- The part rides on two vertical rods and carries a turning column with a needle arm. If the needle is blocked, it must stay behind while its drive goes on down.
- Datum: column axis, carriage underside.
- Column: two flanged bearings, 15 x 5, flange 17 x 1.2.
- Ball bushes 15 x 24 at (±24, 37), circlip grooves 15.2 apart inside.
- Nut block: 26 wide, y 40 to 64, with a 3 mm fin forward to y 33.5. Its two ears, top at z 6, lift the carriage and hold 4 mm stems at (±19, 52) with 6 mm springs; 6.8 of give.
- Motor: 42 square, shaft down, 22 pilot, M3 on a 31 square about (61.5, 8.6); slides 5 toward the column, 1 away.
- Stop pins, 3 mm: (10.5, -3.0), (-6.1, 9.0). Light barrier: M3 at (±9, 29.5).
- Lift's home flag: M3 in the side at x 35, at y 48 and 56, z 9. Cable clips: M3 at (46.5, 37), (69.5, 37) and (78, 37).
- Keep x below 92.
- Load: 30 N upward, 110 from the column. 100 a year.

The load makes 3.3 N m at the column, which the two bearings take as a couple. Their bore and both bush bores must be parallel, so all are cut in one set-up in a block of aluminium 6061.

The bushes' grooves set the thickness: at 15.2 mm, circlips on both faces hold them without further parts. The column's bearings press in from both sides against their flanges.

A notch, 1 mm clear of the nut block and 2 mm clear beside its fin, lets the block pass. Pockets 6 mm deep take its ears, and the carriage simply rests on them. From above, 6.5 mm spring pockets leave a 2 mm web over each ear; 4.5 mm holes let the stems slide. The springs push the web down, yet the whole carriage can rise 6.8 mm.

Toward the motor the block is milled down to a 4 mm shelf, which saves weight and suits short screws. Slots there give the belt its 6 mm of adjustment. The shelf ends at x 85.

The part in CadQuery (millimetres):

```python
"""Carriage."""

import math
import cadquery as cq

CLIP = (4, 8)
WIDE_CLIP = (7, 9.5)
NEMA_PITCH = 31
NEMA_PILOT = 22
BELT_PITCH = 2
BELT_SLACK, BELT_TAKE_UP = 5, 1  # a motor slides in until its belt passes over the flange, and out to tighten it
BELT_SLOT = BELT_SLACK + BELT_TAKE_UP
SWING_PINION = (16, 5, 13, 13, 6)
COLUMN_PULLEY = (64, 6, 45, 18, 7)
SWING_BELT = 104


def centre_distance(belt, big, small):
    step = (big[0] - small[0]) * BELT_PITCH / (2 * math.pi)
    straight = BELT_PITCH * (belt - (big[0] + small[0]) / 2) / 2
    distance = straight
    for _ in range(20):
        lean = math.asin(step / distance)
        distance = (straight - step * lean) / math.cos(lean)
    return distance


def polar(radius, angle, centre=(0, 0)):
    return centre[0] + radius * math.cos(math.radians(angle)), centre[1] + radius * math.sin(math.radians(angle))


def turned_by(point, angle):
    return polar(math.hypot(*point), math.degrees(math.atan2(point[1], point[0])) + angle)


def motor_holes(x, y):
    return [(x + a * NEMA_PITCH / 2, y + b * NEMA_PITCH / 2) for a, b in ((-1, -1), (1, -1), (1, 1), (-1, 1))]


def slid(spots, inward):
    """Middles of a motor's slots; inward is 1 or -1, the way along x that slackens its belt."""
    return [(x + inward * (BELT_SLACK - BELT_TAKE_UP) / 2, y) for x, y in spots]


def mirrored(half):
    return half + [(-x, y, corner) for x, y, corner in half[::-1]]


BARRIER_HOLES = 18
BARRIER_HOLE_Y = 3
ARM_ANGLE = 9
SWING_RANGE = (-95, 5)
RODS = [(-24, 37), (24, 37)]
LEAD_SCREW = (0, 52)
PIN_D = 3
PIN_TIGHT = 2.97
COLUMN_BEARING = (6, 15, 5, 8.9)
COLUMN_SEAT = COLUMN_BEARING[1] - 0.015
CARRIAGE = 15.2
WING = 4
CARRIAGE_SIDE = 35
SHELF_END = 85
BUSH_D = 15
NUT_HALF = 13
NUT_FRONT = 40
NUT_PLAY = 1
NUT_EAR = 6
EAR_POCKET = 12
FIN_FRONT = 33.5
SPRING_X = 19
SPRING_POCKET = 6.5
SPRING_SEAT = 8
SPRINGS = [(side * SPRING_X, LEAD_SCREW[1]) for side in (-1, 1)]
STEM_D = 4
CRASH_BARRIER = (0, 26.5)
CRASH_BARRIER_SCREWS = [(CRASH_BARRIER[0] + side * BARRIER_HOLES / 2, CRASH_BARRIER[1] + BARRIER_HOLE_Y) for side in (-1, 1)]
SWING_LEAN = 8
SWING_MOTOR = polar(centre_distance(SWING_BELT, COLUMN_PULLEY, SWING_PINION), SWING_LEAN)
FLAG_ARM = 2
STOP_PIN_Y = 10.3
STOP_PINS = [turned_by((side * (FLAG_ARM + PIN_D / 2), STOP_PIN_Y), ARM_ANGLE + end - side) for side, end in zip((1, -1), SWING_RANGE)]
SHELF_Y = 37
SHELF_CLIPS = [(SWING_MOTOR[0], SHELF_Y), (38.5, SHELF_Y)]  # hold the cables of swing motor and crash barrier
SHELF_SCREWS = [polar(CLIP[1], 0, spot) for spot in SHELF_CLIPS]
HANGER_CLIP = (87.5, SHELF_Y)  # under the shelf; it sends both cables forward, beside all that moves
HANGER_SCREW = polar(WIDE_CLIP[1], 180, HANGER_CLIP)
LIFT_FLAG_SCREWS = [(48, 9), (56, 9)]  # y, z on the carriage's side
PITCH = {2.5: 0.45, 3: 0.5, 4: 0.7}
CLEARANCE = {2.5: 2.9, 3: 3.4, 4: 4.5}
LEAD_IN = 0.3
CARRIAGE_PLAN = [(-12.5, -13, 6), (SHELF_END, -13, 3), (SHELF_END, 42, 3), (CARRIAGE_SIDE, 42, 6), (CARRIAGE_SIDE, 62, 1), (-25, 62, 4), (-CARRIAGE_SIDE, 50, 8),
                 (-CARRIAGE_SIDE, 25, 6), (-12.5, 25, 6)]
NUT_NOTCH = mirrored([(3.5, FIN_FRONT - NUT_PLAY, 3.4), (3.5, NUT_FRONT - NUT_PLAY, 1), (NUT_HALF + NUT_PLAY, NUT_FRONT - NUT_PLAY, 3.5), (NUT_HALF + NUT_PLAY, 70, 3.5)])

BOTTOM = cq.Workplane("XY")
TOP = cq.Workplane("XY", origin=(0, 0, CARRIAGE))
SHELF = cq.Workplane("XY", origin=(0, 0, WING))
SIDE = cq.Workplane("YZ", origin=(CARRIAGE_SIDE, 0, 0))


def outline(points):
    flat = cq.Sketch().face(cq.Wire.makePolygon([cq.Vector(x, y, 0) for x, y, _ in points], close=True))
    for x, y, corner in points:
        flat = flat.vertices(cq.selectors.NearestToPointSelector((x, y, 0))).fillet(corner).reset()
    return flat


def rim(d):
    return lambda edge: edge.geomType() == "CIRCLE" and abs(edge.radius() - d / 2) < 0.001


def tapped(body, plane, spots, d, depth):
    """A blind thread, drilled three pitches deeper."""
    return body.copyWorkplane(plane).pushPoints(spots).cboreHole(d - PITCH[d], d, depth, depth + 3 * PITCH[d])


def slots(body, spots, width, depth, length=BELT_SLOT):
    return body.copyWorkplane(BOTTOM).pushPoints(spots).slot2D(length + width, width).cutBlind(depth)


PILOT_SLOT = NEMA_PILOT + 0.4
CARRIAGE_THREAD = 8

carriage = cq.Workplane("XY").placeSketch(outline(CARRIAGE_PLAN)).extrude(CARRIAGE)

# the swing motor's shelf
carriage = carriage.cut(
    cq.Workplane("XY", origin=(CARRIAGE_SIDE, -20, WING))
    .box(SHELF_END - CARRIAGE_SIDE, 70, CARRIAGE - WING, centered=False)
)

carriage = carriage.copyWorkplane(BOTTOM).placeSketch(outline(NUT_NOTCH)).cutBlind(CARRIAGE)
carriage = slots(carriage, [LEAD_SCREW], EAR_POCKET, NUT_EAR, 2 * SPRING_X)
carriage = (
    carriage.copyWorkplane(TOP)
    .pushPoints(SPRINGS)
    .cboreHole(CLEARANCE[STEM_D], SPRING_POCKET, CARRIAGE - SPRING_SEAT)
)

carriage = carriage.copyWorkplane(TOP).pushPoints(RODS).hole(BUSH_D)
carriage = carriage.faces(">Z").edges().filter(rim(BUSH_D)).chamfer(LEAD_IN)
carriage = carriage.copyWorkplane(TOP).pushPoints([(0, 0)]).hole(COLUMN_SEAT)
carriage = carriage.edges().filter(rim(COLUMN_SEAT)).chamfer(LEAD_IN)

carriage = carriage.copyWorkplane(TOP).pushPoints(STOP_PINS).hole(PIN_TIGHT)
carriage = tapped(carriage, TOP, CRASH_BARRIER_SCREWS, 3, CARRIAGE_THREAD)
carriage = carriage.copyWorkplane(SHELF).pushPoints([*SHELF_SCREWS, HANGER_SCREW]).hole(3)
carriage = tapped(carriage, SIDE, LIFT_FLAG_SCREWS, 3, CARRIAGE_THREAD)
carriage = slots(carriage, slid([SWING_MOTOR], -1), PILOT_SLOT, WING)
carriage = slots(carriage, slid(motor_holes(*SWING_MOTOR), -1), CLEARANCE[3], WING)

result = carriage
```
